- Takes the end load between a steel trunnion and the floor of its bearing cup, in a drive shaft joint.
- Datum: the inside of the cup's floor. The cup's bore is 22 mm, with a 0.6 mm radius in the corner.
- The trunnion is 16.94 mm across and its end lies 1.18 mm from the datum. It should press lightly on the washer, to take up play and steady the joint. Circlips outside the cups, graded in steps of 0.02 mm, set this press: they are chosen so that the cross turns with a drag of 0.3 to 1.5 Nm. The end has a 0.8 mm chamfer, a 7 mm pocket in the middle and a slot 2 mm wide across it for grease.
- A ring of needles round the trunnion also ends at the washer.
- End load up to 2.4 kN for a short time, rocking 20 degrees each way.
- Always in grease, -20 to +70 °C.
- 80,000 a year.

A steel washer would rub steel on steel, and would hardly give under a preload of hundredths of a millimetre. Glass-filled polyamide, PA6-GF30, slides well in grease, gives a little and moulds cheaply.

It is 1.2 mm thick in a 1.18 mm gap, so the parts overlap by 0.02 mm as drawn. The washer can't take all of that: squeezed by 0.02 mm, at a stiffness of about 6 GPa, it would press back with 100 MPa, or 13 kN. The yoke's eyes and the circlips must spring for most of it. Moulded washers also vary by more than 0.02 mm, so the circlips are chosen by the drag, not by the nominal thickness.

The trunnion bears on a ring from 7 to 15.3 mm across, less its slot: about 129 mm². At 2.4 kN that is 19 MPa. A drag of 1.5 Nm, shared by two washers at a friction of 0.05, means a preload of up to 2.6 kN on each. Even added in full, it makes 5 kN and 39 MPa, which the material can carry for a short time.

The washer is 21.7 mm across. That clears the bore by 0.15 mm all round, yet reaches under nearly the full width of the needles. Its lower edge has a 0.6 mm radius to sit in the cup's corner. The 6 mm hole lies within the trunnion's pocket, so it takes nothing from the bearing ring.

The wall is even. The mould parts at the flat face and feeds at the rim, away from the rubbing surface.

The part in OpenSCAD (millimetres):

```openscad
// Thrust washer.

$fn = 96;

CUP_BORE = 22;
CUP_R = 0.6;
WASHER_D = CUP_BORE - 0.3;
WASHER = 1.2;
WASHER_HOLE = 6;

module washer_profile() {
    polygon(concat(
        [[WASHER_HOLE / 2, 0]],
        // rounded lower outer edge
        [for (i = [0 : 24])
            let (a = -90 + i * 90 / 24)
            [WASHER_D / 2 - CUP_R + CUP_R * cos(a), CUP_R + CUP_R * sin(a)]],
        [[WASHER_D / 2, WASHER], [WASHER_HOLE / 2, WASHER]]
    ));
}

rotate_extrude()
    washer_profile();
```
